Each wing tip of a 0.6 kg flying wing carries an upright fin. It steadies the plane and is also the rear skid on grass. Datum: the wing's nose, y aft, z up from the flat underside, in mm.

- The tip face runs from y 367 to 485. It is 15 thick at y 402 and 5 thick at y 477.
- A foam tenon 16 long and 5 high, centred at y 402, standing on z 0, projects 1.5 from the tip.
- Two adhesive tapes, 19 wide at y 402 and 9 wide at y 477, pass round the fin and onto the wing above and below.
- Side area: at least 10,000 mm².
- Reach below the underside: at least 25, to keep the control surfaces off the ground.
- The plane must stay under 620 long.
- Side load: 6 N from air at 30 m/s, plus knocks in landing.
- 300 a year, for both sides.

Landing knocks call for a sheet that bends and springs back, so the fin is 1.5 mm polypropylene, cut flat. With no bends or handed features, one shape serves both tips.

The outline gives about 11,000 mm² and ends at y 553. It reaches 31 mm below the wing, where the heel is rounded to 50 mm radius so that it slides over grass instead of digging in. The other free corners have 1.5 mm radii.

Polypropylene is hard to glue, so the joint does not rely on glue alone. A 16.4 × 5.4 mm window fits over the tenon with 0.2 mm at the top and at both ends. Slits 2 mm high, above and below the wing, let the two tapes loop through. Each slit is 2 mm longer than its tape is wide. The lower front slit runs into the tenon window and takes away its whole lower edge, which leaves 1.9 mm under the tenon. So the window fixes the fin fore and aft and keeps it from sitting too low, but not too high: press the fin down onto the tenon while the glue sets. When a landing knocks the heel upward, only the glue and the tapes hold the fin.

CAD program (build123d, mm):

```python
"""Fin. Lies flat: x is the wing's y, and y its z."""

import math
from build123d import *

SPAN = 1000
FIN_T = 1.5
TIP_X = SPAN / 2 - FIN_T
NOSE_SWEEP = 36.4
HINGE_SWEEP = 21.4
HINGE_ROOT_Y = 291  # where the hinge line meets the centreline
NOSE_Z = (8, 3)  # root, tip
CROWN = (30, 11.5)
TAIL_Z = 5
LAND = 14  # the flat ahead of the hinge line, for the tape
BACK = [(0, 0), (0, 0.42), (0.12, 1.12), (0.42, 1.4), (0.66, 0.9), (0.85, 0.14), (1, 0)]  # shares of chord and crown
BELLY = [(0, 1), (0, 0.45), (0.025, 0.08), (0.075, 0)]  # shares of chord and nose height
FILM_T, ADHESIVE_T = 0.05, 0.1  # the adhesive's bed takes up the foam's grain on the curved faces
GLUE_GAP = 0.2
TAPE_T = 0.05
TAPE_R = 0.2
FIN = [(367, 0), (500, -32), (554, -26), (535, 21), (538, 69), (470, 61.5), (367, 6)]
HEEL_R = 50  # the heel is a landing skid
TENON_L, TENON_H = 16, 5  # the core's tip enters the fin, under the front tape
FIN_TAPE_W, FIN_TAPE_LAP, FIN_TAPE_Y, FIN_SLIT_W = 19, 20, 402, 2  # two tapes back the glue, each through two slits
REAR_TAPE_W, REAR_TAPE_LAP, REAR_TAPE_Y = 9, 10, 477  # on the flat ahead of the hinge


def tan(angle):
    return math.tan(math.radians(angle))


def hinge_y(x):
    return HINGE_ROOT_Y + x * tan(HINGE_SWEEP)


def aerofoil(x, grow=0):
    """Control points (y, z) of the back and the belly at x, each from the nose aft. With grow, of a skin so thick on them."""
    nose_y = x * tan(NOSE_SWEEP) - grow
    chord = hinge_y(x) - LAND - nose_y
    nose_z, crown = (root + (tip - root) * x / TIP_X for root, tip in (NOSE_Z, CROWN))
    back = [(nose_y + u * chord, nose_z + (TAIL_Z - nose_z) * u + crown * w + grow * (k > 0)) for k, (u, w) in enumerate(BACK)]
    return back, [(nose_y + u * chord, nose_z * w - grow * (k > 0)) for k, (u, w) in enumerate(BELLY)]


def on_curve(points, t):
    n = len(points) - 1
    return tuple(sum(math.comb(n, i) * t**i * (1 - t) ** (n - i) * p[k] for i, p in enumerate(points)) for k in (0, 1))


def back_share(x, y):
    """How far along the back's curve this place of the plan lies."""
    back, low, high = aerofoil(x)[0], 0, 1
    for _ in range(30):
        t = (low + high) / 2
        low, high = (t, high) if on_curve(back, t)[0] < y else (low, t)
    return t


def skin_z(x, y):
    return on_curve(aerofoil(x)[0], back_share(x, y))[1]


def round_fin(lap, under, top, fall=0):
    """The middle of a tape's section (outboard of the tip, z): from under the wing, round the fin, onto the wing's back."""
    half = TAPE_T / 2
    return [(-lap, under - half), (FIN_T + half, under - half), (FIN_T + half, top + half - (FIN_T + half) * fall), (-lap, top + half + lap * fall)]


def fin_tape_line():
    fall = (skin_z(TIP_X - FIN_TAPE_LAP, FIN_TAPE_Y - 7) - skin_z(TIP_X, FIN_TAPE_Y + 5)) / FIN_TAPE_LAP
    top = max(skin_z(TIP_X - u, FIN_TAPE_Y + v) - u * fall for u in range(0, FIN_TAPE_LAP + 1, 2) for v in range(-9, 10))
    return round_fin(FIN_TAPE_LAP, -FILM_T, top + ADHESIVE_T + FILM_T, fall)


def rear_fin_tape_line():
    return round_fin(REAR_TAPE_LAP, -FILM_T - TAPE_T, TAIL_Z + FILM_T + TAPE_T)


with BuildPart() as fin:
    with BuildSketch() as outline:
        Polygon(*FIN, align=None)
        fillet(outline.vertices().sort_by(Axis.Y)[1:], 1.5)
        fillet(outline.vertices().sort_by(Axis.Y)[0], HEEL_R)
        with Locations((FIN_TAPE_Y, TENON_H / 2)):
            Rectangle(TENON_L + 2 * GLUE_GAP, TENON_H + 2 * GLUE_GAP, mode=Mode.SUBTRACT)
        for y, width, (_, (_, low), (_, high), _) in ((FIN_TAPE_Y, FIN_TAPE_W, fin_tape_line()), (REAR_TAPE_Y, REAR_TAPE_W, rear_fin_tape_line())):
            with Locations((y, low - FIN_SLIT_W / 2 + TAPE_R), (y, high + FIN_SLIT_W / 2 - TAPE_R)):
                RectangleRounded(width + 2, FIN_SLIT_W, 0.5, mode=Mode.SUBTRACT)
    extrude(amount=FIN_T)

result = fin.part
```
